Each piston rod of our gripper leaves its cylinder through a closure that guides and seals it. It also stops the piston when the jaw is fully open.

All depths are from the gripper's end face. The housing has an M36 × 1.5 thread to 8.5 mm, a shoulder at 11 mm, then a 32 mm bore. The rod is ground to 11.94 mm. The piston must stop 21 mm deep. A 2.5 mm air hole enters the bore at 19.5 mm and must stay open even then. The jaw closes flat against the end face, so nothing may stand out.

Pressure is 6 bar, and the piston arrives with up to 483 N. The rod slides 28 mm each way at 70 mm/s, in light oil mist. Two per gripper makes 40 a year.

Phosphor bronze lets one turned piece be closure, rod guide and stop. Spigot, thread, bore and seal grooves are cut in one chucking, so they share an axis.

The gland is 21 mm long, which puts its nose where the piston must stop. The 32 mm spigot ends at 18 mm. From there the nose is only 24 mm across, so air from the hole at 19.5 mm can flow around it. The nose touches the piston over about 300 mm², so 483 N gives 1.6 MPa.

An outer groove takes a 28 × 2 O-ring with 20 % squeeze. Two inner grooves take 12 × 2 rings on the rod: the inner one holds the air, the outer one keeps dirt out.

Two 3 mm holes in the end take a pin spanner, so no head stands in the jaw's way.

CAD program (build123d, mm):

```python
"""Rod gland."""

import math
from collections import namedtuple
from build123d import *

JAW_STROKE = 28
LEAD = 0.5  # chamfer at both ends of the rod's bore
GRIPPER_L = 175
GRIP_BORE = 32
GRIP_WEB = 26
GRIP_PISTON_H = 12
GRIP_PISTON_GAP = 0.5
GRIP_ROD_D = 12
GLAND_D = 36
GLAND_THREAD = 7.5
GLAND_SEAT = 11
GLAND_SPIGOT = 7
GLAND_NOSE_D = 24
GLAND_GROOVE, ROD_GROOVES = (28.8, 13, 15.7), [(15.4, 2.5, 5.2), (15.4, 14, 16.7)]
GRIP_PISTON_X = GRIP_WEB + GRIP_PISTON_GAP
GLAND_L = GRIPPER_L / 2 - GRIP_PISTON_X - GRIP_PISTON_H - JAW_STROKE
WAYS = {"+X": (1, 0, 0), "-X": (-1, 0, 0), "+Y": (0, 1, 0), "-Y": (0, -1, 0), "+Z": (0, 0, 1), "-Z": (0, 0, -1)}
POINT = math.tan(math.radians(20))  # a 140 degree drill's point, per mm of radius
Holes = namedtuple("Holes", "kind up at d depth through pitch drilled", defaults=(False, 0, 0))


def on(up, level, spots):
    """Points on the face that looks along up. Spots are (y, z), (x, z) or (x, y)."""
    k = "XYZ".index(up[1])
    return [(*spot[:k], level, *spot[k:]) for spot in spots]


def drilled(up, level, spots, d, depth, through=False):
    return Holes("drill", up, on(up, level, spots), d, depth, through)


def core(holes):
    """The drill that goes before a tap or a reamer."""
    return round((holes.d - holes.pitch) * 10 + 0.01) / 10 if holes.pitch else round(holes.d * 2) / 2 - 0.2


def hole_section(h):
    r = h.d / 2
    if h.kind == "sink":
        return [(0, 0), (r, 0), (0, -r)]
    wall = [(0, 0), *([(r + LEAD, 0), (r, -LEAD)] if h.kind in ("ream", "bore") else [(r, 0)]), (r, -h.depth)]
    if h.kind == "thread":
        return wall + [(core(h) / 2, -h.depth), (core(h) / 2, -h.drilled), (0, -h.drilled)]
    if h.through or h.kind in ("flat", "bore"):
        return wall + [(0, -h.depth)]
    if h.kind == "drill":
        return wall + [(0, -h.depth - r * POINT)]
    r, run_out = core(h) / 2, min(h.depth + 2.5 * h.pitch, h.drilled - 0.1)
    return wall + [(r, -run_out), (r, -h.drilled), (0, -h.drilled - r * POINT)]


def at(point, way="+Z", spin=0):
    """The place whose z axis points along way, turned about it by spin."""
    return Plane(point, x_dir=(0, 1, 0) if way[1] == "X" else (1, 0, 0), z_dir=WAYS[way]).location * Rot(0, 0, spin)


def section(points):
    """A half section about z, from (radius, z)."""
    with BuildSketch(Plane.XZ) as sketch:
        Polygon(*points, align=None)
    return sketch.sketch


def cut_holes(table):
    for holes in table:
        tool = Solid.revolve(section(hole_section(holes)).face(), 360, Axis.Z)
        with Locations(*[at(point, holes.up) for point in holes.at]):
            add(tool, mode=Mode.SUBTRACT)


def stepped(start, *steps, edge=LEAD, inside=False):
    """A turned contour as (diameter, z), from steps (diameter, z of its end[, its own chamfer]); corners that stand out are chamfered."""
    points, sign = [], -1 if inside else 1
    for k, (d, end, *own) in enumerate(steps):
        sides = [steps[j][0] if 0 <= j < len(steps) else (1e3 if inside else 0) for j in (k - 1, k + 1)]
        a, b = [min(*own or [edge], sign * (d - other) / 2) if d and sign * (d - other) > 0.3 else 0 for other in sides]
        points += [(d - 2 * sign * a, start)] * bool(a) + [(d, start + a), (d, end - b)] + [(d - 2 * sign * b, end)] * bool(b)
        start = end
    return [p for k, p in enumerate(points) if k == 0 or math.dist(p, points[k - 1]) > 1e-6]


def turned(outside, inside=None):
    """The half section between an outside and an inside contour."""
    inside = inside or [(0, outside[0][1]), (0, outside[-1][1])]
    return section([(d / 2, z) for d, z in outside + inside[::-1]])


def cut_grooves(grooves, reach):
    """Grooves (root diameter, from, to) that open toward the diameter reach."""
    for root, a, b in grooves:
        revolve(section([(root / 2, a), (reach / 2, a), (reach / 2, b), (root / 2, b)]), Axis.Z, mode=Mode.SUBTRACT)


def polar(radius, *angles):
    return [(radius * math.cos(math.radians(a)), radius * math.sin(math.radians(a))) for a in angles]


GLAND = stepped(0, (GLAND_D, GLAND_THREAD), (GLAND_D - 1.8, GLAND_SEAT, 0), (GRIP_BORE - 0.06, GLAND_SEAT + GLAND_SPIGOT), (GLAND_NOSE_D, GLAND_L), edge=0.3)
GLAND_BORE = stepped(0, (GRIP_ROD_D, GLAND_L), inside=True)
GLAND_HOLES = [drilled("-Z", 0, polar(12.5, 0, 180), 3, 4)]

with BuildPart() as gland:
    revolve(turned(GLAND, GLAND_BORE), Axis.Z)
    cut_grooves([GLAND_GROOVE], GLAND_D)
    cut_grooves(ROD_GROOVES, GRIP_ROD_D - 1)
    cut_holes(GLAND_HOLES)

result = gland.part
```
